Two of these cross the battery well in the middle of a robot, so 120 a year.

Each one ties together two shelves that stand 134 apart. It also keeps the battery from jumping, and carries two things. One is a safety controller of 1.1 kg, whose 3 mm feet sit on the ends of both straps and share their screws. The other is an M6 rubber-tipped spindle that stands upright in the middle and props the plastic deck when someone leans on it; take 100 N per spindle.

From the well's centreline, the shelves have M5 nuts at 92 on either side. The battery's top is 2 below the shelves' surface. Lengthwise, the controller's case begins 15 from the strap's middle line. Nothing may hang down onto the battery.

A flat bar across the gap does all of this, so there is nothing to bend. It is laser-cut from 2.5 mm S235 and zinc plated.

The strap is 204 x 30 mm. That ends 10 mm beyond each screw's axis and just reaches the controller's case. The 5.5 mm end holes take the M5 screws that clamp the controller's feet, strap and shelf together.

The spindle screws into an M6 nut pressed into an 8.7 mm hole in the middle, with the nut's body on top, clear of the battery. That hole is the weakest section. If the shelves' edges only support the strap, 100 N over about 140 mm gives 3.5 N m. On (30 − 8.7) x 2.5²/6 = 22 mm³ that is 158 MPa, below the 235 MPa yield. A much harder push would bend the strap down towards the battery, 2 mm below.

CAD program (CadQuery, mm):

```python
"""Battery strap. Ties the shelves across the well, 2 above the battery, and carries the safety controller and a bumper under the deck."""

import cadquery as cq

CLEAR = {3: 3.4, 4: 4.5, 5: 5.5, 6: 6.6, 8: 9}  # clearance holes, ISO 273
CLINCH = {4: (5.4, 7.9, 2), 5: (6.4, 8.7, 2), 6: (8.7, 11, 4)}  # self-clinching nuts: hole, body, height
LIGHT = 2.5
STRAP_W = 30
STRAP_SCREW_X = 92

strap = (
    cq.Workplane("XY")
    .box(2 * STRAP_SCREW_X + 20, STRAP_W, LIGHT, centered=(True, True, False))
    .edges("|Z")
    .fillet(5)
)
strap = strap.cut(cq.Workplane("XY").circle(CLINCH[6][0] / 2).extrude(LIGHT))
strap = strap.cut(
    cq.Workplane("XY")
    .pushPoints([(-STRAP_SCREW_X, 0), (STRAP_SCREW_X, 0)])
    .circle(CLEAR[5] / 2)
    .extrude(LIGHT)
)

result = strap
```
